Inside a high-vacuum pump, a copper ring catches stray oil vapour. This pipe brings the water that cools it.

Distances are from the pump's axis, and everything lies at one height.
- The ring is 164 mm across. The pipe lies on its outside.
- The pump's wall is at radius 123 mm. At least 184 cm² must stay free for gas, so apart from its legs the pipe keeps within a radius of 96 mm.
- Both legs leave through the wall side by side, parallel and 28 mm apart, in sleeves of 10.1 mm bore.
- Seen from outside, the right leg ends at 195 mm, in a compression coupling for 10 mm tube. The left leg ends at 150 mm, where the next pipe joins.
- Water: 130 l/h, up to 5 bar.
- No water joint may lie in the vacuum.
- 300 pumps a year, one pipe in each.

A leak here would put water straight into the vacuum, so the pipe is one bent length of 10 × 1 mm stainless 304 tube, about 0.68 m, with both ends outside the wall.

It wraps 307° of the ring at a centre radius of 87 mm, and so reaches 92 mm. Between there and the wall, π × (12.3² − 9.2²) = 209 cm² stays free before the legs are counted.

Each leg leaves the loop through a bend of 20 mm radius, two tube diameters, which a 1 mm wall takes without folding. A 15 mm straight between the opposite bends gives the bender's clamp a hold. The legs then run straight and parallel, so the sleeves slide over them from outside. The right leg is 45 mm longer, for the coupling.

With 5 bar inside and vacuum outside, the wall sees 0.6 × 8/2 = 2.4 MPa.

The model, in FreeCAD:

```python
"""Baffle pipe. The left leg ends at the origin; the pump's axis stands upright at x = 150, y = -14."""

import FreeCAD as App
import Part
from FreeCAD import Vector
from math import asin, cos, hypot, pi, sin, sqrt

BAFFLE_R = 80
BAFFLE_T = 2
PIPE_D, PIPE_WALL, BRAZE = 10, 1, 0.05
LIE = PIPE_D / 2 + BRAZE  # from a wall to the middle of the pipe on it
LEG_X = 14
LEG_END = 150
INLET_L = 45
LEG_BEND, LEG_STRAIGHT = 20, 15

LOOP_R = BAFFLE_R + BAFFLE_T + LIE
KNEE = hypot(LOOP_R + LEG_BEND, LEG_STRAIGHT)  # from the axis to the centre of a leg's bend
LOOP_GAP = asin((LEG_X + LEG_BEND) / KNEE) + asin(LEG_STRAIGHT / KNEE)


def other_leg(p):
    """The same point on the other leg, across the middle of the loop."""
    return Vector(p.x, -2 * LEG_X - p.y, p.z)


def pipe_path():
    bend_x = LEG_END - sqrt(KNEE**2 - (LEG_X + LEG_BEND) ** 2)
    bend_centre = Vector(bend_x, LEG_BEND, 0)
    half_bend = (pi / 2 - LOOP_GAP) / 2

    start = Vector(0, 0, 0)
    bend_start = Vector(bend_x, 0, 0)
    bend_mid = bend_centre + Vector(sin(half_bend), -cos(half_bend), 0) * LEG_BEND
    bend_end = bend_centre + Vector(cos(LOOP_GAP), -sin(LOOP_GAP), 0) * LEG_BEND
    loop_start = bend_end + Vector(sin(LOOP_GAP), cos(LOOP_GAP), 0) * LEG_STRAIGHT
    loop_mid = Vector(LEG_END + LOOP_R, -LEG_X, 0)
    inlet = Vector(-INLET_L, -2 * LEG_X, 0)

    curves = [
        Part.LineSegment(start, bend_start),
        Part.Arc(bend_start, bend_mid, bend_end),
        Part.LineSegment(bend_end, loop_start),
        Part.Arc(loop_start, loop_mid, other_leg(loop_start)),
        Part.LineSegment(other_leg(loop_start), other_leg(bend_end)),
        Part.Arc(other_leg(bend_end), other_leg(bend_mid), other_leg(bend_start)),
        Part.LineSegment(other_leg(bend_start), inlet),
    ]
    return Part.Wire([curve.toShape() for curve in curves])


def make_rod(path, r):
    section = Part.Wire([Part.makeCircle(r, Vector(0, 0, 0), Vector(1, 0, 0))])
    return path.makePipeShell([section], True, False)


def make_pipe(path, d=PIPE_D, wall=PIPE_WALL):
    return make_rod(path, d / 2).cut(make_rod(path, d / 2 - wall))


result = make_pipe(pipe_path())
Part.show(result)
```
